- Holds the shaft of a drone's rotor motor down in its bearings against the rotor's lift.
- It is pressed by an M8 button screw, head 14 mm across and 4.4 mm high, in the shaft's lower end.
- It bears on the inner ring of a 6004 bearing: bore 20 mm, outside about 27 mm. The seal and outer ring beyond must not be touched.
- The shaft ends 0.3 mm inside the ring's face.
- A fixed mount lies 12 mm below that face.
- Lift: 746 N, at up to 2580 rpm.
- Damp, dusty air passes by.
- 1200 a year.

The washer must push on the ring and on nothing else. An outside diameter of 26 mm covers most of the inner ring and stays inside its edge. Because the shaft ends 0.3 mm back, the screw clamps the ring and not the shaft.

The 8.4 mm bore fits the M8 screw. Between the head's edge and the ring's bore the washer spans 3 mm. At 3 mm thickness, lift bends it most at its bore, with about 3 × 746 × 3 / (π × 3² × 4.2 × ln(13 / 4.2)) = 50 MPa. The screw's preload bends it more. A usual 16 N m for M8 gives about 16 / (0.2 × 0.008) = 10,000 N, or 670 MPa by the same sum; 303 yields at about 240 MPa, so the washer would dish. The screw is therefore set with threadlocker and only 4 N m. That gives 2500 N, over three times the lift, and 168 MPa; with all the lift added it is 218 MPa, still below yield.

Washer and head take 7.4 mm of the 12 mm, so they turn 4.6 mm clear of the mount. It is turned from 303 bar, which cuts cleanly and needs no coating.

CAD program (CadQuery, mm):

```python
"""End washer."""

import cadquery as cq

CLEAR = {3: 3.4, 4: 4.5, 5: 5.5, 6: 6.6, 8: 8.4}

END_WASHER = (CLEAR[8], 26, 3)


def ring(sizes):
    bore, outside, length = sizes
    return (
        cq.Workplane("XY")
        .circle(outside / 2)
        .extrude(length)
        .faces("<Z or >Z")
        .edges()
        .chamfer(0.3)
        .cut(cq.Workplane("XY").circle(bore / 2).extrude(length))
    )


def make_end_washer():
    return ring(END_WASHER)


result = make_end_washer()
```
